A lid turns on a 4 mm steel rod between two knuckles, whose inner faces stand 112 mm apart. The torsion spring that lifts the lid is only 10.4 mm long and must stay beside the left-hand knuckle, or its legs leave their places.

Fill the rest of the rod so that the spring cannot wander by more than about 3 mm. The coil measures 5.1 mm inside and 6.9 mm outside. A fixed plate lies 5.5 mm below the rod's axis. The lid spring has little force to spare, so the part must not brake the hinge. It may get wet when the instrument is wiped. There is one per instrument, 1,000 a year.

A plain tube on the rod does the job, with no fixing of its own. It is 99.5 mm long, so 112 − 99.5 − 10.4 leaves about 2 mm of end play: enough to keep the hinge free, and within the 3 mm allowed.

The outside is 6.5 mm. That is wider than the coil's 5.1 mm bore, so the spring meets the tube's end and cannot climb over it, and 2.2 mm remain to the plate below. The 1 mm wall gives a 4.5 mm bore, loose on the 4 mm rod.

Acetal slides dry on steel and takes no harm from water. Sawing it from stock tube needs no tool.

The model, in OpenSCAD:

```openscad
// Hinge sleeve.

$fn = 96;

eps = 0.01;

knuckle = [56, 64];
coil_x = 45;
sleeve = [6.5, 1, coil_x + knuckle[0] - 1.5];  // outside, wall, length

module tube(d, wall, length) {
    difference() {
        cylinder(d = d, h = length);
        translate([0, 0, -eps])
            cylinder(d = d - 2 * wall, h = length + 2 * eps);
    }
}

tube(sleeve[0], sleeve[1], sleeve[2]);
```
